- Turns a rack's stroke of 33.35 mm into 91° of jaw swing. Datum: shaft axis and the middle plane of the rack.
- Rack: aluminium, module 1.5, 25°, straight below the shaft, pitch line 20.25 from the axis, 12.9 wide at the tips.
- Shaft: 14.97 mm, with an 8 mm cross hole 12.5 from the middle plane. The hole points along the jaw, which swings from 1° past upright to level.
- On the other side, a bearing boss ends 2.5 from the middle plane. It reaches 10 to the sides and below, and joins the frame above.
- A cover lies 22 from the axis. The next wheel on the shaft starts at 19.
- Load: 1.27 kN at the teeth, 48 N m at rest; greased, 10 million cycles.
- Quantity: 600 a year.

A stroke of 33.35 for 91° gives a pitch radius of 21, which is 28 teeth. The pitch line at 20.25 then asks for a profile shift of -0.5. I trim the tips to a radius of 21.5, 0.5 inside the cover.

The boss is tied to the frame above the shaft, so a full wheel could not turn. The swing uses about seven pitches; nine teeth cover it with the overlap of the mesh.

The rim is 14 wide, a little more than the rack's tips. A recess 31 across and 5 deep lets it overhang the boss, with 0.5 to its end. The hub stands on the other side and holds the cross pin, set 45° from the middle tooth so that the sector swings 45° to one side and 46° to the other.

I mill the blank from 16MnCr5, hob and cross-drill it, then case-harden it and grind the bore.

The model, in CadQuery:

```python
"""Driving wheel. The rim is centred on z = 0, with the recess below and the hub above."""

from math import acos, cos, pi, radians, sin, tan
import cadquery as cq

BORE_Y = 24.5
LEAD_IN = 0.3
SWING = 90
MODULE = 1.5
RACK_ANGLE, RACK_BACKLASH = 25, 0.05  # the steeper pressure angle gives flatter flanks, which spare the aluminium rack
WHEEL_TEETH, WHEEL_SHIFT, SECTOR_TEETH = 28, -0.5, 9
WHEEL_TIP_D, WHEEL_W, WHEEL_FILLET = 43, 14, 6.5
WHEEL_RECESS_D, WHEEL_RECESS = 31, 5  # the rim overhangs the bearing boss
WHEEL_HUB_L, WHEEL_ROOT_R, WHEEL_PIN_Y = 11.5, 0.5, 12
HUB_D, WHEEL_EDGE = 24, 0.5
WHEEL_PIN_ANGLE = SWING / 2  # from the middle tooth, so that every pin of a shaft lies along its jaw
SECTOR_ANGLE = 360 * SECTOR_TEETH / WHEEL_TEETH
SHAFT_BORE = 15  # H7
PIN_D = 8
PIN_LEAD = 0.5  # lead-in of the cross hole


def turned(points):
    """A solid of revolution from its half section in the XZ plane."""
    return cq.Workplane("XZ").polyline(points).close().revolve(360, (0, 0, 0), (0, 1, 0))


def through_hole(d, length, lead=LEAD_IN):
    """A through hole along z, centred, with a lead-in at each end."""
    r, h = d / 2, length / 2
    return turned([(0, h), (r + lead, h), (r, h - lead), (r, lead - h), (r + lead, -h), (0, -h)])


def tooth_gap(teeth, shift, pressure_angle, backlash):
    """The gap between two involute teeth, centred on +x."""
    angle, pitch_r = radians(pressure_angle), MODULE * teeth / 2
    base, root, tip = pitch_r * cos(angle), pitch_r + (shift - 1.25) * MODULE, pitch_r + (shift + 1.1) * MODULE
    thickness = MODULE * (pi / 2 + 2 * shift * tan(angle)) - backlash

    def flank(r):
        roll = acos(min(base / r, 1))
        half = pi / teeth - thickness / (2 * pitch_r) - (tan(angle) - angle) + (tan(roll) - roll)
        return r * cos(half), r * sin(half)

    points = [flank(base + (tip - base) * (k / 6) ** 2) for k in range(7)]
    opposite = [(x, -y) for x, y in reversed(points)]
    root_y = flank(root)[1]
    return (
        cq.Workplane("XY")
        .moveTo(root, -root_y)
        .lineTo(root, root_y)
        .lineTo(*points[0])
        .spline(points[1:], includeCurrent=True)
        .lineTo(points[-1][0] + MODULE, 0)
        .lineTo(*opposite[0])
        .spline(opposite[1:], includeCurrent=True)
        .close()
        .extrude(WHEEL_W / 2)
        .mirror("XY", union=True)
    )


def sector_blank():
    """The toothed sector and the hub, over the full height of the wheel."""
    angle, r, height = radians(SECTOR_ANGLE / 2), WHEEL_TIP_D / 2, WHEEL_W + WHEEL_HUB_L
    x, y = r * cos(angle), r * sin(angle)
    plane = cq.Workplane("XY", origin=(0, 0, -WHEEL_W / 2))
    hub = plane.circle(HUB_D / 2).extrude(height)
    return (
        plane.lineTo(x, -y)
        .threePointArc((r, 0), (x, y))
        .close()
        .extrude(height)
        .union(hub)
        .edges("|Z")
        .edges("<X")
        .fillet(WHEEL_FILLET)
    )


half, tip, hub, recess = WHEEL_W / 2, WHEEL_TIP_D / 2, HUB_D / 2, WHEEL_RECESS_D / 2
low, high = WHEEL_RECESS - half, half + WHEEL_HUB_L
blank, gap = sector_blank(), tooth_gap(WHEEL_TEETH, WHEEL_SHIFT, RACK_ANGLE, RACK_BACKLASH)
bore, pin_hole = through_hole(SHAFT_BORE, high - low, WHEEL_EDGE), through_hole(PIN_D, HUB_D, PIN_LEAD)

wheel = (
    cq.Workplane("XZ")
    .moveTo(0, low)
    .lineTo(recess - WHEEL_ROOT_R, low)
    .tangentArcPoint((WHEEL_ROOT_R, -WHEEL_ROOT_R))
    .lineTo(recess, -half + WHEEL_EDGE)
    .lineTo(recess + WHEEL_EDGE, -half)
    .lineTo(tip - WHEEL_EDGE, -half)
    .lineTo(tip, -half + WHEEL_EDGE)
    .lineTo(tip, half - WHEEL_EDGE)
    .lineTo(tip - WHEEL_EDGE, half)
    .lineTo(hub + WHEEL_ROOT_R, half)
    .tangentArcPoint((-WHEEL_ROOT_R, WHEEL_ROOT_R))
    .lineTo(hub, high - WHEEL_EDGE)
    .lineTo(hub - WHEEL_EDGE, high)
    .lineTo(0, high)
    .close()
    .revolve(360, (0, 0, 0), (0, 1, 0))
    .intersect(blank)
)
for i in range(SECTOR_TEETH + 1):
    wheel = wheel.cut(gap.rotate((0, 0, 0), (0, 0, 1), -SECTOR_ANGLE / 2 + i * 360 / WHEEL_TEETH))
wheel = wheel.cut(bore.translate((0, 0, (low + high) / 2)))
wheel = wheel.cut(
    pin_hole.rotate((0, 0, 0), (0, 1, 0), 90)
    .rotate((0, 0, 0), (0, 0, 1), WHEEL_PIN_ANGLE)
    .translate((0, 0, BORE_Y - WHEEL_PIN_Y))
)

result = wheel
```
